This piece links the last two stages of a toy's leg drive. It takes its motion from a small pinion and passes it, slower and stronger, to the gear on the leg's shaft.

Heights are measured along its axle, from the lower of the two faces between which it runs; the upper one is at 9.2 mm.
- Axle: steel, 2 mm.
- Driving pinion: 12 teeth, module 0.5, profile shift +0.3, from -0.85 to 4.15 mm, axis 10.5 mm away.
- Driven gear: PA6, 32 teeth, module 0.8, profile shift -0.5, from 4.35 to 9.55 mm, axis 16 mm away.
- Pressure angle 20°, greased for life.
- Overload: 0.53 N m at the driven gear, when the drive's slipping clutch has run dry.
- Needed: 200,000 a year.

The centre distances set the teeth: 30 of module 0.5 for the wheel, and 8 of module 0.8 for the pinion. Both are moulded as one piece in acetal, so no joint has to carry the torque between them.

The pinion is the critical spot. At overload it passes 0.53 / 0.0128 = 41 N over 4.7 mm of shared width. An 8-tooth pinion would be badly undercut, so it is shifted out by 0.5, which keeps its roots 1.26 mm thick. With the whole force at a tooth's tip, the root sees 41 x 1.64 / (4.7 x 1.26² / 6) = 54 MPa. Acetal stands that as a rare overload, but it needs a test. With module 0.5 and the same teeth, the figure would be about 150 MPa.

The wheel is shifted in by 0.3 to suit its driver, and is 3 mm wide. The pinion is 5.9 mm long, which leaves 0.3 mm of end play in all. The 2.1 mm bore runs free on the axle.

CAD program (FreeCAD, mm):

```python
"""Second gear. z = 0 is the wheel's lower face, 0.15 mm above the brief's datum when the piece is in the middle of its end play."""

import math
import FreeCAD as App
import Part
from FreeCAD import Vector

MODULE, SHIFT, BACKLASH, PRESSURE = 0.5, 0.3, 0.09, math.radians(20)
PIN_D = 2
RUNNING = 0.1


def tip(teeth, shift=0, module=MODULE):
    return (teeth / 2 + 1 + min(shift, 0.6 * shift)) * module


def gear(teeth, shift=0, module=MODULE):
    """The outline of an involute gear, with a tooth on +x. The roots of a wheel that is shifted in flare."""
    pitch = teeth * module / 2
    base, root, crest = pitch * math.cos(PRESSURE), pitch - (1.25 - shift) * module, tip(teeth, shift, module)
    thick = (math.pi / 2 + 2 * shift * math.tan(PRESSURE)) * module - BACKLASH
    foot, edges = max(base, root), []

    def involute(a):
        return math.tan(a) - a

    def width(r):
        if shift < 0 and r < foot:
            return math.pi / teeth - 0.35 * module / r
        return thick / (2 * pitch) + involute(PRESSURE) - involute(math.acos(min(base / r, 1)))

    def at(r, s, n):
        a = 2 * math.pi * n / teeth + s * width(r)
        return Vector(r * math.cos(a), r * math.sin(a), 0)

    middle = (foot + crest) / 2
    for k in range(teeth):
        if foot > root:
            edges.append(Part.LineSegment(at(root, -1, k), at(foot, -1, k)).toShape())
        edges.append(Part.Arc(at(foot, -1, k), at(middle, -1, k), at(crest, -1, k)).toShape())
        edges.append(Part.LineSegment(at(crest, -1, k), at(crest, 1, k)).toShape())
        edges.append(Part.Arc(at(crest, 1, k), at(middle, 1, k), at(foot, 1, k)).toShape())
        if foot > root:
            edges.append(Part.LineSegment(at(foot, 1, k), at(root, 1, k)).toShape())
        edges.append(Part.LineSegment(at(root, 1, k), at(root, -1, k + 1)).toShape())
    return Part.Face(Part.Wire(edges))


SPUR = 30
LAST_PINION = 8
LAST_MODULE, LAST_SHIFT = 0.8, 0.5
SPUR_W = 3
LAST_PINION_W = 5.9


def compound(wheel, wheel_w, pinion, pinion_w, bore):
    """A wheel with a pinion on its upper face."""
    part = wheel.extrude(Vector(0, 0, wheel_w))
    part = part.fuse(pinion.translated(Vector(0, 0, wheel_w)).extrude(Vector(0, 0, pinion_w)))
    part = part.cut(Part.makeCylinder(bore / 2, wheel_w + pinion_w + 2, Vector(0, 0, -1)))
    return part.removeSplitter()


def make_second_gear():
    return compound(gear(SPUR, -SHIFT), SPUR_W, gear(LAST_PINION, LAST_SHIFT, LAST_MODULE), LAST_PINION_W, PIN_D + RUNNING)


result = make_second_gear()
Part.show(result)
```
